Guard rails run along both sides of a tracked robot, and this part hangs each rail on its screws. The rail is an aluminium tube of 16 mm outer diameter, whose axis runs 23 mm above the screw's axis and square to it. The M6 screw has a 12 mm washer outside, and a 14 mm round spacer post bears on the inner face. When the robot leans along a wall, the rail pushes inward with about 200 N at each screw. Outdoor use, 160 pieces a year.

All this part does is bridge 23 mm, so it stays a flat plate: laser-cut from 4 mm aluminium 6061 and welded along the underside of the tube. Nothing is bent or machined.

It is 20 mm wide, with a round lower end about a 6.6 mm hole. The round leaves 6.7 mm of metal beside the screw and covers the 12 mm washer. The top edge is straight and lies 15 mm above the hole, where it just touches the tube and gives two 20 mm welds.

The push bends it over the edge of the post, 16 mm below the tube's axis: 200 x 16 = 3,200 N mm on a section modulus of 20 x 4² / 6 = 53 mm³, or 60 MPa. Welding softens the whole small tab to a yield of roughly 110 MPa, so 4 mm holds, while 3 mm would reach 107 MPa and leave no margin.

The part in FreeCAD (millimetres):

```python
"""Rail tab."""

import FreeCAD as App
import Part
from FreeCAD import Vector

RAIL_D = 16
RAIL_DROP = 23
RAIL_TAB_T = 4
RAIL_TAB_W = 20
CLEAR = {2.5: 2.9, 3: 3.4, 4: 4.5, 5: 5.5, 6: 6.6, 8: 9}
Y = Vector(0, 1, 0)

half, top = RAIL_TAB_W / 2, RAIL_DROP - RAIL_D / 2
y0 = -RAIL_TAB_T / 2

left, right = Vector(-half, y0, 0), Vector(half, y0, 0)
top_right, top_left = Vector(half, y0, top), Vector(-half, y0, top)
profile = Part.Wire([
    Part.Arc(left, Vector(0, y0, -half), right).toShape(),
    Part.LineSegment(right, top_right).toShape(),
    Part.LineSegment(top_right, top_left).toShape(),
    Part.LineSegment(top_left, left).toShape(),
])
part = Part.Face(profile).extrude(Y * RAIL_TAB_T)
part = part.cut(Part.makeCylinder(CLEAR[6] / 2, RAIL_TAB_T, Vector(0, y0, 0), Y))

result = part
Part.show(result)
```
